When the robot is dead, a tug's hook pulls it away by this part, under the rear edge of its body. Datum: the midpoint between two M6 threads, y to the rear, in mm.

- The threads are at x ±122, in the ends of two 12 thick frame rails. They open downward through a thin pan, whose flat underside is the seat.
- Two 7 drain holes in the pan at x ±60, y 0 must stay open.
- The body's rear face is at y 11, and the hook needs a 30 eye clear behind it.
- A cover below and ahead reaches back to y −9.6 at the level of the part. The tyres end at y 83, and nothing may stick out beyond them.
- Load: 600 N straight to the rear, at the eye. The robot's rear end is also lifted there, with 216 N straight up.
- Outdoors, in rain. Ten are built a year.

A 600 N pull in the plane of the seat suits a flat plate loaded edgeways. I laser-cut it from 6 mm 6061-T6, tumble the edges and powder-coat it.

The plate spans both rails and tapers towards a tongue with the 30 mm eye, centred 38 mm behind the screws. That puts the whole eye behind the body. The tip ends at y 66, inside the tyres. The front edge lies at y −9, just clear of the cover.

Taken as a beam on its two screws, it sees 600 × 244 / 4 = 36.6 N m in the middle. There 32 mm of plate remain ahead of the eye, and if these took all of it the stress would be 36 MPa. The alloy yields at about 275 MPa, so the plate has room for a snatched hook. Lifting bends it flatways: 216 × 244 / 4 = 13.2 N m on a section 32 wide and 6 thick gives 69 MPa, and the eye's offset adds only a little twist, so that holds too.

Two 7 mm holes continue the pan's drains. The corners have 6 mm radii, because people will reach under here.

The model, in build123d:

```python
"""Tow bar. Takes a hook or strap, so low that a pull drags even braked wheels before it tips the robot; it also lifts the rear end.
The brief's datum lies at y = 224 here; the top face, z = 6, meets the seat."""

from build123d import *

CLEAR = {3: 3.4, 4: 4.5, 5: 5.5, 6: 6.6}  # ISO 273 medium
TAIL_DRAIN, TAIL_DRAIN_D = (60, 224), 7  # the pan's two drains, between the rails, run out through the tow bar
PROFILE = 25
FRAME_X = 122
TOW_T, TOW_SCREW_Y, TOW_EYE, TOW_EYE_D = 6, 224, (0, 262), 30  # under the body's rear edge, screwed into both rails
TOW_BAR = [(FRAME_X + PROFILE / 2, 215), (FRAME_X + PROFILE / 2, 234), (40, 244), (18, 290)]


def both_sides(points):
    """An outline that is symmetric about x = 0, from its left half."""
    return [*points, *[(-x, *rest) for x, *rest in reversed(points)]]


def outline(points, corner=0, plane=Plane.XY):
    with BuildSketch(plane) as sketch:
        Polygon(*points, align=None)
        if corner:
            fillet(sketch.vertices(), corner)
    return sketch.sketch


def holes(d, places, length=16):
    """Through holes along each place's z axis."""
    with Locations(*places):
        Cylinder(d / 2, length, mode=Mode.SUBTRACT)


TOW_BOLTS = both_sides([(FRAME_X, TOW_SCREW_Y)])
TAIL_DRAINS = both_sides([TAIL_DRAIN])

with BuildPart() as bar:
    extrude(outline(both_sides(TOW_BAR), 6), TOW_T)
    holes(TOW_EYE_D, [TOW_EYE])
    holes(CLEAR[6], TOW_BOLTS)
    holes(TAIL_DRAIN_D, TAIL_DRAINS)

result = bar.part
```
